Background: the rear shield closes a servo motor's housing, carries the rear bearing and is the base for the encoder and its cover. Measure from the housing's rear face, on the shaft axis; x runs right and y up, seen from the motor's front.

- Housing: bore 122, O-ring cord 1.8; M6 cap screws at (−56, 34), (34, 56), (56, −34), (−34, −56), heads 10 across and 6 high, sunk below the rear face.
- Bearing 47 × 14, from 8 in front to 6 behind. It must slide as the motor warms, against a spring that needs 3 mm behind it and presses with about 150 N. Load across: 231 N.
- A shaft stub of 9 mm passes to the rear.
- Encoder: seats 14 behind, two M3 screws 30 either side of the axis.
- Encoder cover: bore 97, M4 screws at radius 58 on the diagonals.
- Winding leads come within 9 mm in front, outside radius 41.
- Outline within 130 mm square, its corners open for M8 screws on a 145 mm circle.
- 3,000 a year, coolant splash.

Bearing and spigot must share one axis, or the rotor runs off centre in the stator. I cast the shield in A356 in a gravity die, then turn spigot, face and bearing seat in one chucking.

The seat is 47.02 mm across, 0.02 mm over the ring, so that the bearing can slide. It runs from 9 mm in front to 9 mm behind the datum, which holds the bearing and leaves 3 mm for the spring. A 23 mm hole lets the stub through.

The hub stands inside the winding leads at 28.5 mm radius. Around it the plate is 4 mm thick with four ribs. Bosses of 10 mm give the encoder's M3 threads their depth.

On the rear a turned ring, 96.2 mm across and 3 mm high, centres the cover with 0.4 mm of play all round. The M6 heads sit in 7 mm pockets. The corners are notched for the mounting screws, and the outside is painted.

The part in build123d (millimetres):

```python
"""Rear shield. z = 0 lies on the housing."""

import math
from build123d import *

flange = 130
flange_t = 14
tie_at = [(-56, 34), (34, 56), (56, -34), (-34, -56)]  # the M6 screws of both end shields
tie_hole = 6.6
tie_bore = 11.5
tie_sink = 7
stock = 1
rear_bearing, rear_bearing_z = (20, 47, 14), -192  # 6204
seat_play = 0.02  # of an outer ring in its seat
rib_t = 3.2
spigot_d, spigot_h, spigot_bore_r = 121.92, 6, 57
ring_groove_r = 59.6
ring_groove_w = 2.5
ring_groove_from = 1.5
housing_half, housing_l, notch = 64, 172, 43
barrel_r = 64.2  # of the housing: room for an ISO 7089 washer, 16 across, on each M8 mounting screw at the motor's front; the shield's is 1 larger
housing_rear = -flange_t - housing_l
shield_t, shield_hub_r, shield_hub_end, spring_room, shield_hole_d = 14, 28.5, 9, 3, 23
centring_r, centring_bore_r, centring_h = 48.1, 44.5, 3  # the ring that centres the encoder cover
lug_r = 58
lug_tap = 8
wing_r = 30
wing_tap = 7.5
LOW = (Align.CENTER, Align.CENTER, Align.MIN)
rearward = Plane(origin=(0, 0, 0), x_dir=(-1, 0, 0), z_dir=(0, 0, -1))
diagonals = [(math.cos(a), math.sin(a)) for a in (math.radians(45 + 90 * k) for k in range(4))]
lugs_at = [(lug_r * c, lug_r * s) for c, s in diagonals]
wings_at = [(-wing_r, 0), (wing_r, 0)]
lighteners = [(-x * 1.03, y * 1.03) for x, y in tie_at]


def outline(points, plane=Plane.XY):
    """A polygon; a third number rounds that corner."""
    with BuildSketch(plane) as sketch:
        Polygon(*[p[:2] for p in points], align=None)
        for radius in sorted({p[2] for p in points if len(p) == 3}):
            corners = sketch.vertices()
            fillet([min(corners, key=lambda v: math.dist((v.X, v.Y), p[:2])) for p in points if p[2:] == (radius,)], radius)
    return sketch.sketch


def section(points):
    """Half the section of a round piece, as (r, z)."""
    return outline(points, Plane.XZ)


def bore(d, depth, thread=0, thread_depth=0):
    """Solid of a drilled hole that runs down from z = 0, with its point, and its thread if it has one."""
    mouth = [(thread / 2, 0), (thread / 2, -thread_depth), (d / 2, -thread_depth)] if thread else [(d / 2, 0)]
    with BuildPart() as hole:
        revolve(section([(0, 0), *mouth, (d / 2, -depth), (0, -depth - 0.3 * d)]), Axis.Z)
    return hole.part


def tapped(size, depth):
    """A blind metric thread, drilled three pitches deeper."""
    return bore(size - coarse[size], depth + 3 * coarse[size], size, depth)


coarse = {3: 0.5, 4: 0.7, 5: 0.8, 6: 1}


def spigot_cut(face, way):
    """What the lathe takes off round an end shield's spigot, which points along way, with the groove of its O-ring."""
    r, tip, near, far = spigot_d / 2, face + way * spigot_h, face + way * ring_groove_from, face + way * (ring_groove_from + ring_groove_w)
    return section([(95, face), (r, face, 0.4), (r, near), (ring_groove_r, near), (ring_groove_r, far), (r, far), (r, tip - way * 0.8), (r - 0.8, tip), (95, tip)])


def cross_outline(half, corner):
    """The body's outline: a square whose corners are notched down to the barrel, for the mounting bolts."""
    with BuildSketch() as sketch:
        RectangleRounded(2 * half, 2 * (notch + half - housing_half), corner)
        RectangleRounded(2 * (notch + half - housing_half), 2 * half, corner)
        with BuildSketch(mode=Mode.PRIVATE) as barrel:
            Circle(barrel_r + half - housing_half)
            Rectangle(110, 110, mode=Mode.INTERSECT)
        add(barrel.sketch)
        fillet(sketch.vertices().filter_by(lambda v: max(abs(v.X), abs(v.Y)) < 54), 1.5)
    return sketch.sketch


def shield_casting():
    parting, floor, seat_r = rearward.offset(-stock), 4 - shield_t, rear_bearing[1] / 2 - stock
    seat_floor, back, ring_top = rear_bearing_z - housing_rear - spring_room + stock, -shield_t - stock, -shield_t - centring_h
    with BuildPart() as casting:
        with BuildSketch(parting):
            add(cross_outline(flange / 2, 3))
        extrude(amount=shield_t + 2 * stock, taper=1.2)
        revolve(section([(0, stock), (shield_hub_r + 0.5, stock), (shield_hub_r, shield_hub_end, 1), (0, shield_hub_end)]), Axis.Z)
        revolve(section([(spigot_bore_r, stock), (spigot_d / 2 + stock + 0.2, stock), (spigot_d / 2 + stock, spigot_h), (spigot_bore_r + 0.4, spigot_h)]), Axis.Z)
        revolve(section([(centring_bore_r - stock - 0.2, back), (centring_r + stock + 0.2, back), (centring_r + stock, ring_top), (centring_bore_r - stock, ring_top)]), Axis.Z)
        # Pockets between ribs, with bosses for the screws of encoder and cover
        with BuildSketch(parting) as pockets:
            Circle(spigot_bore_r - 0.8)
            Circle(shield_hub_r + 1.3, mode=Mode.SUBTRACT)
            with PolarLocations(45, 4, 90 / 2):
                Rectangle(40, rib_t, mode=Mode.SUBTRACT)
            with Locations(*lugs_at, *wings_at):
                Circle(5, mode=Mode.SUBTRACT)
            fillet(pockets.vertices(), 2.2)
            with Locations(*[(-x, y) for x, y in lighteners]):
                Circle(4.5)
        extrude(amount=stock - floor, taper=3.5, mode=Mode.SUBTRACT)
        fillet(casting.edges().filter_by(lambda e: abs(e.bounding_box().min.Z - floor) + abs(e.bounding_box().max.Z - floor) < 0.01), 1)
        revolve(section([(0, shield_hub_end), (seat_r, shield_hub_end), (seat_r - 0.7, seat_floor, 1.5), (shield_hole_d / 2 + 0.5, seat_floor), (shield_hole_d / 2, back), (0, back)]), Axis.Z, mode=Mode.SUBTRACT)
        with Locations(*[(x, y, back) for x, y in tie_at]):
            Cone(tie_bore / 2 - stock, tie_bore / 2 - stock - 0.4, tie_sink, align=LOW, mode=Mode.SUBTRACT)
    return casting.part


seat_r, seat_floor = (rear_bearing[1] + seat_play) / 2, rear_bearing_z - housing_rear - spring_room
ring_top = -shield_t - centring_h
with BuildPart() as piece:
    add(shield_casting())
    revolve(section([(95, -shield_t), (centring_r, -shield_t, 0.4), (centring_r, ring_top + 0.8), (centring_r - 0.8, ring_top), (95, ring_top)]), Axis.Z, mode=Mode.SUBTRACT)
    revolve(section([(0, -shield_t), (centring_bore_r, -shield_t, 0.4), (centring_bore_r, ring_top), (0, ring_top)]), Axis.Z, mode=Mode.SUBTRACT)
    revolve(spigot_cut(0, 1), Axis.Z, mode=Mode.SUBTRACT)
    revolve(section([(0, shield_hub_end), (seat_r + 0.8, shield_hub_end), (seat_r, shield_hub_end - 0.8), (seat_r, seat_floor), (0, seat_floor)]), Axis.Z, mode=Mode.SUBTRACT)
    with Locations(*[Location((x, y, -shield_t), (180, 0, 0)) for x, y in tie_at]):
        CounterBoreHole(tie_hole / 2, tie_bore / 2, tie_sink)
    for places, hole in ((lugs_at, tapped(4, lug_tap)), (wings_at, tapped(3, wing_tap))):
        with Locations(*[Location((x, y, -shield_t), (180, 0, 0)) for x, y in places]):
            add(hole, mode=Mode.SUBTRACT)

result = piece.part
```
